This bracket hangs a gearmotor on the side of a trolley's axle beam, a 45 mm profile with a 10 mm slot for M8 screws at axle height. The motor lies parallel to the beam, its axis 50 mm out from the beam's side and 33.8 mm above the axle. Its gearbox has a 25 mm boss and four M4 holes on a 32 mm circle, and its face sits 27 mm inboard of the wheel's back; the beam ends 15 mm inboard of it. A belt runs from the motor to the axle, 80 mm away, and needs ±1.5 mm of adjustment.

A belt guard takes two 2.9 mm screws, 35 mm from the motor's axis and 65° to either side of the line that leads away from the axle. The motor weighs 0.9 kg and reacts up to 2.1 N m. The rail's top is 29 mm below the axle. Three a year.

One plate must face the motor and another lie on the beam, so a single bend does it. I cut 3.04 mm aluminium by laser and bend it at a 4 mm inside radius.

The foot runs 85 mm along the beam and has two slots for M8 screws, 38 mm apart. They are upright and give ±4 mm. The belt rises at 25°, so that changes the centres by about 4 × sin 25° = 1.7 mm. The foot reaches up the whole height of the bend and tapers toward its far end, which stiffens the corner against the overhanging motor.

The face spans 94 mm in height, from 19 mm below the axle to 75 above, so it stays off the rail. A 25.2 mm hole locates the boss. Only 1.15 mm of metal lies between it and the 4.5 mm motor holes, too little for our laser, so those are drilled afterwards.

The model, in CadQuery:

```python
"""Motor bracket. X along the rails from the beam's side, Y down from the axle, Z outward from the motor's face."""

import math
import cadquery as cq

PROFILE = 45
HALF = PROFILE / 2
THICK_SHEET = 3.04
CLEAR = {3: 3.4, 4: 4.5, 5: 5.5, 6: 6.6, 8: 9}
BELT_PITCH = 5
BELT_TEETH = 60
WHEEL_TEETH, MOTOR_TEETH = 26, 30
WHEEL_PITCH_R, MOTOR_PITCH_R = (teeth * BELT_PITCH / (2 * math.pi) for teeth in (WHEEL_TEETH, MOTOR_TEETH))
BELT_FREE = BELT_PITCH * (BELT_TEETH - (WHEEL_TEETH + MOTOR_TEETH) / 2)
BELT_CENTRES = (BELT_FREE + math.sqrt(BELT_FREE ** 2 - 8 * (MOTOR_PITCH_R - WHEEL_PITCH_R) ** 2)) / 4
BELT_RISE = 25  # degrees from the axle up to the motor
MOTOR_BOSS_D = 25
MOTOR_CIRCLE = 32
MOTOR_SCREWS = 4
MOTOR_FIRST = 45
MOTOR_DX, MOTOR_DZ = BELT_CENTRES * math.cos(math.radians(BELT_RISE)), BELT_CENTRES * math.sin(math.radians(BELT_RISE))
MOTOR_BRACKET_BEND, MOTOR_BRACKET_L, MOTOR_BRACKET_REACH = 4, 85, 84
MOTOR_BRACKET_LOW, MOTOR_BRACKET_HIGH, MOTOR_BRACKET_CORNER = 19, 75, 6
MOTOR_BRACKET_SCREWS, TENSION = (32, 70), 4
GUARD_EAR_R = 35
GUARD_EARS = (65, -65)


def guard_ears():
    """Where the guard's screws stand, from the motor's axis, with X toward the motor from the axle."""
    return [(GUARD_EAR_R * math.cos(math.radians(a)), GUARD_EAR_R * math.sin(math.radians(a))) for a in GUARD_EARS]


low, high, bend = MOTOR_BRACKET_LOW, -MOTOR_BRACKET_HIGH, MOTOR_BRACKET_BEND + THICK_SHEET
end = THICK_SHEET - MOTOR_BRACKET_L

motor_holes = (
    cq.Workplane("XY", origin=(MOTOR_DX - HALF, -MOTOR_DZ, 0))
    .transformed(rotate=(0, 0, -BELT_RISE))
    .circle(MOTOR_BOSS_D / 2 + 0.1)
    .extrude(THICK_SHEET)
    .polarArray(MOTOR_CIRCLE / 2, MOTOR_FIRST, 360, MOTOR_SCREWS)
    .circle(CLEAR[4] / 2)
    .extrude(THICK_SHEET)
    .pushPoints(guard_ears())
    .circle(CLEAR[3] / 2)
    .extrude(THICK_SHEET)
)
face = (
    cq.Workplane("XY")
    .polyline([(bend, low), (bend, high), (MOTOR_BRACKET_REACH, high), (MOTOR_BRACKET_REACH, low)])
    .close()
    .extrude(THICK_SHEET)
    .edges("|Z and >X")
    .fillet(4 * MOTOR_BRACKET_CORNER)
    .cut(motor_holes)
)

diagonal = math.sqrt(0.5)
corner = (
    cq.Workplane("XZ", origin=(0, low, 0))
    .moveTo(0, -MOTOR_BRACKET_BEND)
    .threePointArc((bend - bend * diagonal, bend * diagonal - MOTOR_BRACKET_BEND), (bend, THICK_SHEET))
    .lineTo(bend, 0)
    .threePointArc(
        (bend - MOTOR_BRACKET_BEND * diagonal, MOTOR_BRACKET_BEND * diagonal - MOTOR_BRACKET_BEND),
        (THICK_SHEET, -MOTOR_BRACKET_BEND),
    )
    .close()
    .extrude(low - high)
)

foot = (
    cq.Workplane("YZ")
    .polyline([(low, -MOTOR_BRACKET_BEND), (high, -MOTOR_BRACKET_BEND), (high, -20), (-low, end), (low, end)])
    .close()
    .extrude(THICK_SHEET)
    .edges("|X and (not >Z)")
    .fillet(MOTOR_BRACKET_CORNER)
    .pushPoints([(0, THICK_SHEET - at) for at in MOTOR_BRACKET_SCREWS])
    .slot2D(2 * TENSION + CLEAR[8], CLEAR[8])  # raising the bracket tightens the belt
    .cutBlind(THICK_SHEET)
)

result = face.union(corner).union(foot)
```
